- Runs along one side of an aircraft's body, ties six frames together and carries the edge of two equipment trays.
- Eight a year.
- Datum: the front face of the first frame. Frames start at 0, 310, 780, 1010, 1147 and 1241 mm; the first three are 9 mm thick, the rest 12 mm. The longeron is glued into a square opening in each; those at 0, 310, 780 and 1147 are open at the top, as these frames end level with its top face.
- The trays lie on its top face. Their 2.9 mm tapping screws come down at 50, 270, 355 and 740 mm.
- Worst load: 20 kg of payload at 7 g in a landing, shared by two longerons between the frames at 310 and 780. Of this, 6 kg is a camera that hangs from the tray at 532 mm. The tray there is 9 mm plywood and takes about half of the bending.
- Dry inside, up to 45 °C.

A straight, light stick that takes glue and wood screws: spruce, sawn to 15 × 15 mm and cut to 1,253 mm, so it ends flush with the back of the last frame. A constant section means that one size of cut-out suits every frame.

The payload gives 20 kg × 7 g = 1.37 kN over a clear span of 461 mm. The camera's 412 N hang 213 mm from one frame and 248 mm from the other, which makes 47 N m; the other 961 N add 55 N m if evenly spread, 102 N m in all. Half of that goes to the two longerons, so each carries about 26 N m. With a section modulus of 562 mm³ the stress is about 46 MPa, roughly two thirds of what clear spruce bears in bending. All 20 kg hung at the camera's place would bring about 70 MPa and leave no margin, so the rest of the payload must be spread over the tray.

Four 2.2 mm pilot holes go right through for the tray screws. They keep the narrow stick from splitting, and all four sit near frames, where bending is small. The piece is symmetric across its width, so left and right are the same.

The part in build123d (millimetres):

```python
"""Deck longeron."""

from collections import namedtuple
from build123d import *

DOWN = (Align.CENTER, Align.CENTER, Align.MAX)
Bore = namedtuple("Bore", "at d depth tapped", defaults=[0])  # goes down the place's z; tapped: length of thread


def grid(x, y, z=0):
    return [Pos(i * x / 2, j * y / 2, z) for i in (1, -1) for j in (1, -1)]


PLY = 6
MAIN_PLY = 12
PILOT = 2.2
GEAR_FRAME = 640
FIREWALL = 1881
DECK = 720
FLOOR = 490
LOAD_PLY = 9  # the rear tray, which carries the payload through a landing
PAYLOAD_SEAT = DECK + LOAD_PLY
LONGERON, LONGERON_LENGTH = 15, FIREWALL + MAIN_PLY - GEAR_FRAME
LONGERON_SPOTS = [(s * x, z - LONGERON / 2) for x, z in ((120, FLOOR), (152, DECK)) for s in (1, -1)]
POWER_TRAY = (660, 940)
PAYLOAD_TRAY = (965, 1410)


def drill(bores):
    """Cuts the bores in the part that is being built; a thread has its core hole below it."""
    for b in bores:
        with Locations(b.at):
            Cylinder(b.d / 2, b.tapped or b.depth, align=DOWN, mode=Mode.SUBTRACT)
            if 0 < b.tapped < b.depth:
                Cylinder((b.d - PITCHES[b.d]) / 2, b.depth, align=DOWN, mode=Mode.SUBTRACT)


PITCHES = {3: 0.5, 4: 0.7, 5: 0.8, 6: 1, 8: 1.25, 10: 1.5, 12: 1, 32: 1.5}
TRAY_SCREWS = {tray: [Pos(0, sum(tray) / 2, top) * p for p in grid(2 * LONGERON_SPOTS[2][0], tray[1] - tray[0] - 60)] for tray, top in ((POWER_TRAY, DECK + PLY), (PAYLOAD_TRAY, PAYLOAD_SEAT))}


def make_floor_longeron():
    with BuildPart() as longeron:
        Box(LONGERON, LONGERON_LENGTH, LONGERON, align=(Align.CENTER, Align.MIN, Align.CENTER))
    return longeron.part


DECK_LONGERON_BORES = [Bore(Pos(0, at.position.Y - GEAR_FRAME, LONGERON / 2), PILOT, LONGERON + 1) for tray in TRAY_SCREWS.values() for at in tray[:2]]

with BuildPart() as longeron:
    add(make_floor_longeron())
    drill(DECK_LONGERON_BORES)

result = longeron.part
```
